An inverted steering servo has to hang over a vertical shaft at the stern of a small boat. This bracket holds it on an upright plate. It sits outdoors in spray, and one is needed a year.

Datum: the steering axis and the height of the two fixing bolts.
- The upright plate's rear face is 21.6 mm ahead of the axis. It is 67 mm wide and ends 13 mm above the bolts.
- The bolts are M4 at x ±25. Other screw heads on the plate begin 19 mm below them.
- The servo's mount, 54 mm wide, sits on a level face 44 mm above the bolts.
- The servo's body, 20 x 40 mm, passes down through that face, centred 10 mm aft of the axis. Its M3 screws are at x ±5, 14 mm ahead of the axis and 34 mm aft.
- The servo stalls at 1.2 N m about the axis. Its horn turns the shaft by a single pin, 22 mm aft of the axis when steering straight ahead.

The servo's 1.2 N m is a sideways push of 55 N at the pin, 43.6 mm aft of the upright plate. That makes 2.4 N m about the bolts, or about 48 N along each, 50 mm apart, so this is a light part. One fold in 2.28 mm 5052, cut by laser, gives both faces.

The top is 54 mm wide to match the mount. At that width the bolt holes would break through the edge, so the lower leg widens to 65 mm and leaves about 5 mm of metal outside each hole. It ends 13 mm below the bolts, 6 mm clear of the screw heads there.

The opening for the servo is 20.8 x 40.8 mm, which gives 0.4 mm of play all round and leaves a strip of 16.6 mm on each side. The shelf runs to 39 mm aft, 5 mm past the rear screws.

The front screw holes lie little more than 1 mm from the bend and would be pulled oval in folding, so they are drilled afterwards.

The model, in CadQuery:

```python
"""Mast bracket. The steering axis is x = y = 0, y runs aft and z up; the fixing bolts are at z = 243."""

import cadquery as cq

INCH = 25.4
SIDES = (-1, 1)
M3_CLEAR = 3.4
M4_CLEAR = 4.5
DECK_Z = 190
BEAM_W = 2.375 * INCH
FRONT_Y, BEAM_PITCH = 230, 203
FRONT_BEAM_Y = FRONT_Y + BEAM_W / 2
REAR_BEAM_Y = FRONT_BEAM_Y + BEAM_PITCH
STERN_Y = REAR_BEAM_Y + BEAM_W / 2
STEER_Y = 518
FOOT_W = 67
FOOT_TOP = DECK_Z + 66
FOOT_T = 3.04
MAST_W, MAST_TOP, MAST_T, MAST_R, MAST_BOLT_X, MAST_BOLT_Z = 54, DECK_Z + 97, 2.28, 2.4, 25, DECK_Z + 53
MAST_BOTTOM, MAST_END = DECK_Z + 40, 39
SERVO_W = 20
SERVO_L = 40
SERVO_MID_Y = 10
SERVO_SCREWS = [(side * 5, SERVO_MID_Y + end * 24) for side in SIDES for end in SIDES]  # standard servo, holes 48 x 10
SERVO_PLAY = 0.8

FOOT_Y = STERN_Y - STEER_Y
MAST_Y = FOOT_Y + FOOT_T

inner_y, inner_z = MAST_Y + MAST_T, MAST_TOP - MAST_T
outer_r = MAST_R + MAST_T

bracket = (
    cq.Workplane("YZ")
    .moveTo(MAST_Y, MAST_BOTTOM)
    .lineTo(MAST_Y, MAST_TOP - outer_r)
    .tangentArcPoint((MAST_Y + outer_r, MAST_TOP), relative=False)
    .lineTo(MAST_END, MAST_TOP)
    .lineTo(MAST_END, inner_z)
    .lineTo(inner_y + MAST_R, inner_z)
    .tangentArcPoint((inner_y, inner_z - MAST_R), relative=False)
    .lineTo(inner_y, MAST_BOTTOM)
    .close()
    .extrude(MAST_W / 2, both=True)
    .edges("|Z")
    .edges(">Y")
    .fillet(3)
)

plate = (
    cq.Workplane("XZ", origin=(0, MAST_Y, (MAST_BOTTOM + FOOT_TOP) / 2))
    .rect(FOOT_W - 2, FOOT_TOP - MAST_BOTTOM)
    .extrude(-MAST_T)
    .edges("|Y")
    .fillet(2)
)
bolts = (
    cq.Workplane("XZ", origin=(0, MAST_Y, MAST_BOLT_Z))
    .pushPoints([(side * MAST_BOLT_X, 0) for side in SIDES])
    .circle(M4_CLEAR / 2)
    .extrude(-MAST_T)
)
servo = (
    cq.Workplane("XY", origin=(0, SERVO_MID_Y, MAST_TOP))
    .rect(SERVO_W + SERVO_PLAY, SERVO_L + SERVO_PLAY)
    .extrude(-MAST_T)
    .edges("|Z")
    .fillet(1)
)
screws = (
    cq.Workplane("XY", origin=(0, 0, MAST_TOP))
    .pushPoints(SERVO_SCREWS)
    .circle(M3_CLEAR / 2)
    .extrude(-MAST_T)
)

result = bracket.union(plate).cut(bolts).cut(servo).cut(screws)
```
